Needed: a cuff that passes a hip exoskeleton's push to the wearer's thigh. Ten a year, each pair made to one person's measurements.

- Thigh of the first wearer: 128 mm across at the top of the cuff's zone and 110 mm at the bottom, 120 mm lower, plus a 4 mm liner all round.
- A vertical strut runs outside the thigh, its face 82.5 mm from the thigh's centre line.
- A metal saddle carries the load from cuff to strut. It is a curved plate 60 wide, 30 high and 4 thick, bent about an axis 12 mm beyond the thigh's centre, with its inner face 61.5 mm from that centre on the strut's side. A stem 16 wide and 30 high, with 4 mm radii where it leaves the plate, runs from it to the strut and has to bear on it directly. Two M4 screws through the strut clamp it there.
- Load at peak: 224 N forward or back, which twists the joint at the strut by 18.5 N m.
- Next to clothing; sweat; no sharp edges.

Each pair differs, so the cuff is powder-printed in PA12, which needs no tooling and is tough in thin walls. It is a cone, 150 mm across at the top and 132 at the bottom, 120 high, slit from rim to rim on its thin side. With 5.5 mm rims the openings are 139 and 121 mm, enough for thigh and liner. But the cuff has to go on over foot and knee, and with the liner in a closed cone would leave only 113 mm at the bottom, which an adult's foot, mostly some 120 to 140 mm from heel to instep, will seldom pass. The slit, 4 mm wide with its edges rounded to 1 mm, lets the cuff spring open. To pass 140 mm it opens by 27 mm across: the slit gapes by some 85 mm (27 × π). Bent evenly, the wall's surface would stretch by about 1%, but the thick side with its saddle hardly bends, so the thin wall stretches by some 2 to 3%, which PA12 stands. Measure the wearer's knee, and foot from heel to instep, before printing, and try the cuff over both with its liner in.

Two buckled straps of 25 mm webbing, one above the boss and one below, run round the cuff inside the strut and hold the slit shut on the thigh. Even drawn right shut, it takes only 1.3 mm (4 / π) off the openings, which leaves 137.7 and 119.7 mm for the 136 and 118 that thigh and liner need. A loose flap of the liner lies under the slit, so that it can't pinch. A slit cuff is less stiff than a closed one, so it must be load-tested with the straps closed.

The twist enters at one side only, so the wall is 10 mm thick there at mid-height and thins to 3.2 round the rest. The thick side squeezes the liner by up to 3 mm, so the fit needs a trial. The thicker rims stiffen the thin part. Rim edges are rounded to 1 mm.

A pocket takes the saddle with 0.2 mm round its edges and stem for epoxy, and the saddle lies 1 mm below the inner surface at mid-height. The cuff widens upward, so the saddle's top edge stands about 0.5 mm proud and must be eased or padded. Its stem passes through a boss 30 × 42 mm, blended into the cone with a 4 mm radius. The boss ends 0.3 mm short of the strut, so the stem alone bears on it and the nylon cannot creep under the screws. The stress round the boss still needs a load test. The boss's outer edge and the mouth of the pocket are rounded to 0.5 mm, since square ones would miss the need for no sharp edges. Only the stem's opening in the boss is left square: the strut covers it.

CAD program (FreeCAD, mm):

```python
"""Thigh cuff."""

import FreeCAD as App
import Part
from FreeCAD import Vector
from math import asin, cos, degrees, radians, sin

CLAMP_GAP = 0.3
BOND = 0.2
STRUT = 19
CUFF_D = (150, 132)
CUFF_H = 120
CUFF_WALL = 5.5
CUFF_IN = 92
CUFF_PAD = (30, 42)
CUFF_PAD_R = 4
CUFF_THICK, CUFF_THIN, CUFF_OFFSET = 10, 3.2, 12
SADDLE, SADDLE_STEM, SADDLE_SUNK, SADDLE_R = (60, 30, 4), 16, 1, 4
CUFF_SLIT = 4  # lets the cuff spring open over foot and knee; straps hold it shut
EDGE_R = 0.5  # on the boss's outer edge and the pocket's mouth


def polar(radius, angle):
    return Vector(radius * cos(radians(angle)), radius * sin(radians(angle)), 0)


CUFF_FACE, CUFF_MIDDLE = CUFF_IN - STRUT / 2, sum(CUFF_D) / 4
SADDLE_INSIDE = CUFF_MIDDLE - CUFF_THICK + CUFF_OFFSET + SADDLE_SUNK


def cuff_room(rim, middle, offset=0):
    """A barrel that leaves these walls at the rims and half way up, on the strut's side."""
    top, bottom = (d / 2 - rim for d in CUFF_D)
    low, high = Vector(bottom, 0, -CUFF_H / 2), Vector(top, 0, CUFF_H / 2)
    side = Part.Arc(low, Vector(CUFF_MIDDLE - middle, 0, 0), high).toShape()
    rest = Part.makePolygon([high, Vector(-offset, 0, CUFF_H / 2), Vector(-offset, 0, -CUFF_H / 2), low])
    face = Part.Face(Part.Wire([side] + rest.Edges))
    room = face.revolve(Vector(-offset, 0, 0), Vector(0, 0, 1), 360)
    # The seam goes to the slit's side
    room.rotate(Vector(-offset, 0, 0), Vector(0, 0, 1), 180)
    return room


def saddle_section(play=0):
    wide, _, thick = SADDLE
    radius = SADDLE_INSIDE + thick
    half, stem = wide / 2 + play, SADDLE_STEM / 2 + play
    middle = Vector(-CUFF_OFFSET, 0, 0)
    outer = degrees(asin(half / radius))
    inner = degrees(asin((stem + SADDLE_R) / (radius + SADDLE_R)))
    corner = middle + polar(radius + SADDLE_R, inner)  # centre of the inside corner's fillet
    p = [
        Vector(0, half, 0),
        middle + polar(radius, outer),
        middle + polar(radius, (outer + inner) / 2),
        middle + polar(radius, inner),
        corner + polar(SADDLE_R, (180 + inner + 270) / 2),
        Vector(corner.x, stem, 0),
        Vector(CUFF_FACE, stem, 0),
    ]
    q = [Vector(v.x, -v.y, 0) for v in p]
    return Part.Face(Part.Wire([
        Part.makeLine(p[0], p[1]),
        Part.Arc(p[1], p[2], p[3]).toShape(),
        Part.Arc(p[3], p[4], p[5]).toShape(),
        Part.makeLine(p[5], p[6]),
        Part.makeLine(p[6], q[6]),
        Part.makeLine(q[6], q[5]),
        Part.Arc(q[5], q[4], q[3]).toShape(),
        Part.Arc(q[3], q[2], q[1]).toShape(),
        Part.makeLine(q[1], q[0]),
        Part.makeLine(q[0], p[0]),
    ]))


top, bottom = CUFF_D
room = cuff_room(CUFF_WALL, CUFF_THIN).common(cuff_room(CUFF_WALL - 1, CUFF_THICK, CUFF_OFFSET))

piece = Part.makeCone(bottom / 2, top / 2, CUFF_H, Vector(0, 0, -CUFF_H / 2))
piece.rotate(Vector(0, 0, 0), Vector(0, 0, 1), 180)

boss_end = CUFF_FACE - CLAMP_GAP
boss = Part.makeBox(boss_end, CUFF_PAD[0], CUFF_PAD[1], Vector(0, -CUFF_PAD[0] / 2, -CUFF_PAD[1] / 2))
boss = boss.makeFillet(3, [e for e in boss.Edges if e.Length > boss_end - 0.1])
piece = piece.fuse(boss)
# Where the boss meets the cone
piece = piece.makeFillet(CUFF_PAD_R, [e for e in piece.Edges if 60 < e.CenterOfMass.x < 73])
piece = piece.makeFillet(EDGE_R, [e for e in piece.Edges if e.CenterOfMass.x > boss_end - 0.01])
piece = piece.cut(room)
piece = piece.cut(Part.makeBox(CUFF_D[0], CUFF_SLIT, 2 * CUFF_H, Vector(-CUFF_D[0], -CUFF_SLIT / 2, -CUFF_H)))
# The rims' edges and the slit's
piece = piece.makeFillet(1, [
    e for e in piece.Edges
    if abs(e.CenterOfMass.z) > CUFF_H / 2 - 0.1 or e.CenterOfMass.x < CUFF_WALL - CUFF_D[1] / 2
])

depth = SADDLE[1] / 2 + BOND
pocket = saddle_section(BOND).translated(Vector(0, 0, -depth)).extrude(Vector(0, 0, 2 * depth))
piece = piece.cut(pocket)
# Corners as round as the gap is wide keep it even, and make the mouth one smooth edge, which is rounded from its side nearest the thigh's centre
piece = piece.makeFillet(BOND, [
    e for e in piece.Edges
    if abs(abs(e.CenterOfMass.y) - SADDLE[0] / 2 - BOND) < 0.01 and abs(abs(e.CenterOfMass.z) - depth) < 0.01
])
centre = Part.Vertex(0, 5, 0)
piece = piece.makeFillet(EDGE_R, [min(piece.Edges, key=lambda e: e.distToShape(centre)[0])])

result = piece
Part.show(result)
```
